Design the IP67 housing on top of a buoy: sun, spray, skiers' knocks, 50 a year. Datum: floor underside on the centreline, z up. Keep within 52 mm of the centreline.

- A 3 mm lid, 80 × 60 mm, closes at z = 37 on a 2 mm sponge gasket; M3 screws at (±35, ±25).
- Below, a 21 mm spigot, 2.6 mm long, enters the floor.
- Controller board 52 × 23.5 mm, underside at z = 10, 2.2 mm screws at (-23, -9), (23, ±9).
- Radio 22 × 14 × 5 mm on the floor at (-25, 15).
- On the -x side at z = 20, a socket: M13 tail with a flat 5.3 mm from centre, flange 19.5 × 1.6 mm, gasket 1.5 mm to be squeezed 0.3 mm, flange flush outside.
- On the +x side at z = 31, a 2.8 mm coax, sealed; its half plug is 4.5 mm.
- A 1.5 mm cord rises at (-2.2, 3.1) and must be knotted inside. It pulls 180 N.

Bosses, seats and posts in one small box suit printing at this number. I print it floor down in ASA, which stands sunlight, with solid 2.6 mm walls. Two-pack epoxy paint inside and out closes the layer lines; outside, two-pack polyurethane goes over it, since bare epoxy chalks in the sun.

The 80 × 60 mm outline puts the corners 50 mm from the centreline. The rim thickens inward to 4.8 mm for a groove 1.4 mm deep, so the lid closes hard while the sponge is squeezed by 0.6 mm. The groove runs inside the screws, whose holes can't leak into the box. Corner bosses hold melted-in inserts, and cones under them print without support.

The socket's seat is 2.8 mm deep, more than the wall, so a 3 mm pad backs it. The flat in the hole stops the socket turning. A boss lengthens the 5 mm coax hole to 6.6 mm for sealant.

The cord turns sideways through an 8 × 8 mm cleat, with its knot behind. At 180 N the cleat's foot sees 2.8 MPa of shear and about 4.6 MPa of bending, modest even across printed layers.

The part in CadQuery (millimetres):

```python
"""Pod box."""

import cadquery as cq

UP = (True, True, False)
CEMENT_PLAY = 0.1  # on each side of the spigot, which is cemented in the floor
SPIGOT_D = 21
TETHER_AT = (-2.2, 3.1)
TETHER_Z = 4.8
POD_X, POD_Y, POD_Z, POD_WALL = 80, 60, 40, 2.6
LID_T = 3
GASKET_T = 2
GASKET_SQUEEZE = 0.6
RIM_LAND, GROOVE_W, RIM_W, RIM_T = 1, 2.6, 4.8, 2.4
LID_Z = POD_Z - LID_T
GROOVE_Z = LID_Z - GASKET_T + GASKET_SQUEEZE
LID_SCREWS = [(x, y) for x in (-35, 35) for y in (-25, 25)]
CORNER_R = 10.5
CORNER_L = 6
INSERT_D = 4
INSERT_DEPTH = 5.8
CONTROLLER_Z = 10
POSTS = [(-23, -9), (23, -9), (23, 9)]
POST_D = 4.8
POST_PILOT = 1.7
CLEAT_SIZE, CLEAT_AT, CLEAT_HOLE = (8, 8, 5), (-4, 15), 2
SOCKET_Z = 20
SOCKET_THREAD = 13
SOCKET_HOLE, SOCKET_FLAT = 13.2, 5.3  # SP13 panel cut-out with its flat
FLANGE_T = 1.6
SOCKET_GASKET_T = 1.5
SOCKET_SQUEEZE = 0.3
SEAT_D, SEAT_DEPTH, SEAT_PAD_D, SEAT_PAD_T = 20, FLANGE_T + SOCKET_GASKET_T - SOCKET_SQUEEZE, 22, 3
COAX_Z, COAX_HOLE, COAX_BOSS_W, COAX_BOSS_L = 31, 5, 9, 4
POD_EDGES = [(sx * POD_X / 2, sy * POD_Y / 2) for sx in (-1, 1) for sy in (-1, 1)]


def rim_outline(inset):
    """The line round the pod's rim, so far in from the outside; it passes inside the lid's screws."""
    return (
        cq.Sketch()
        .rect(POD_X - 2 * inset, POD_Y - 2 * inset)
        .push(POD_EDGES)
        .circle(CORNER_R + inset, mode="s")
        .reset()
    )


def socket_outline(play):
    """The charge socket's threaded tail, with the flat that keeps it from turning."""
    return (
        cq.Sketch()
        .circle((SOCKET_THREAD + play) / 2)
        .push([(0, SOCKET_FLAT + play / 2 + SOCKET_THREAD / 2)])
        .rect(SOCKET_THREAD, SOCKET_THREAD, mode="s")
        .reset()
    )


inner_x, inner_y, ledge = POD_X - 2 * POD_WALL, POD_Y - 2 * POD_WALL, RIM_W - POD_WALL
rim = cq.Workplane("XY", origin=(0, 0, GROOVE_Z))
groove = (
    rim.placeSketch(rim_outline(RIM_LAND))
    .extrude(GASKET_T)
    .cut(cq.Workplane("XY", origin=(0, 0, GROOVE_Z)).placeSketch(rim_outline(RIM_LAND + GROOVE_W)).extrude(GASKET_T))
)
cut_out = socket_outline(SOCKET_HOLE - SOCKET_THREAD)
socket_wall = cq.Plane(origin=(-POD_X / 2, 0, SOCKET_Z), xDir=(0, -1, 0), normal=(-1, 0, 0))

# it narrows under the rim
room = (
    cq.Workplane("XY", origin=(0, 0, POD_WALL))
    .box(inner_x, inner_y, LID_Z - RIM_T - POD_WALL, centered=UP)
    .faces(">Z")
    .edges()
    .chamfer(ledge)
    .union(
        cq.Workplane("XY", origin=(0, 0, POD_WALL)).box(inner_x - 2 * ledge, inner_y - 2 * ledge, LID_Z, centered=UP)
    )
)

# corner bosses for the lid
corner_r = CORNER_R + RIM_W
corner = (
    cq.Workplane("XZ")
    .polyline([(0, LID_Z - CORNER_L - corner_r), (corner_r, LID_Z - CORNER_L), (corner_r, LID_Z), (0, LID_Z)])
    .close()
    .revolve(360, (0, 0), (0, 1))
    .val()
)
corners = cq.Workplane("XY").pushPoints(POD_EDGES).eachpoint(lambda loc: corner.moved(loc))

block = cq.Workplane("XY").box(POD_X, POD_Y, LID_Z, centered=UP)
box = block.cut(room).union(corners).intersect(block)

# boss that lengthens the coax's hole
low = COAX_Z - COAX_BOSS_W / 2
box = box.union(
    cq.Workplane("XZ", origin=(inner_x / 2, 0, 0))
    .polyline([(0, LID_Z), (-COAX_BOSS_L, LID_Z), (-COAX_BOSS_L, low), (0, low - COAX_BOSS_L)])
    .close()
    .extrude(COAX_BOSS_W / 2, both=True)
)

# pad behind the socket's seat
seat_pad = cq.Solid.makeCone(
    SEAT_PAD_D / 2 + SEAT_PAD_T,
    SEAT_PAD_D / 2,
    SEAT_PAD_T,
    pnt=cq.Vector(-inner_x / 2, 0, SOCKET_Z),
    dir=cq.Vector(1, 0, 0),
)
box = box.union(cq.Workplane(obj=seat_pad)).cut(groove)

box = box.cut(
    cq.Workplane("XY", origin=(0, 0, LID_Z)).pushPoints(LID_SCREWS).circle(INSERT_D / 2).extrude(-INSERT_DEPTH)
)

# posts for the controller
posts = cq.Workplane("XY", origin=(0, 0, CONTROLLER_Z)).pushPoints(POSTS)
box = box.union(posts.circle(POST_D / 2).extrude(-(CONTROLLER_Z - POD_WALL)))
pilots = cq.Workplane("XY", origin=(0, 0, CONTROLLER_Z)).pushPoints(POSTS)
box = box.cut(pilots.circle(POST_PILOT / 2).extrude(-(CONTROLLER_Z - POD_WALL - 1)))

# cleat for the tether
box = box.union(cq.Workplane("XY", origin=(*CLEAT_AT, POD_WALL)).box(*CLEAT_SIZE, centered=UP))
box = box.cut(
    cq.Workplane("XZ", origin=(TETHER_AT[0], CLEAT_AT[1], TETHER_Z))
    .circle(CLEAT_HOLE / 2)
    .extrude(CLEAT_SIZE[1] / 2, both=True)
)

box = (
    box.cut(cq.Workplane("XY").circle((SPIGOT_D + 2 * CEMENT_PLAY) / 2).extrude(POD_WALL))
    .cut(cq.Workplane(socket_wall).placeSketch(cut_out).extrude(-POD_WALL - SEAT_PAD_T))
    .cut(cq.Workplane(socket_wall).circle(SEAT_D / 2).extrude(-SEAT_DEPTH))
    .cut(
        cq.Workplane("YZ", origin=(POD_X / 2, 0, COAX_Z)).circle(COAX_HOLE / 2).extrude(-(POD_WALL + COAX_BOSS_L))
    )
)

result = box
```
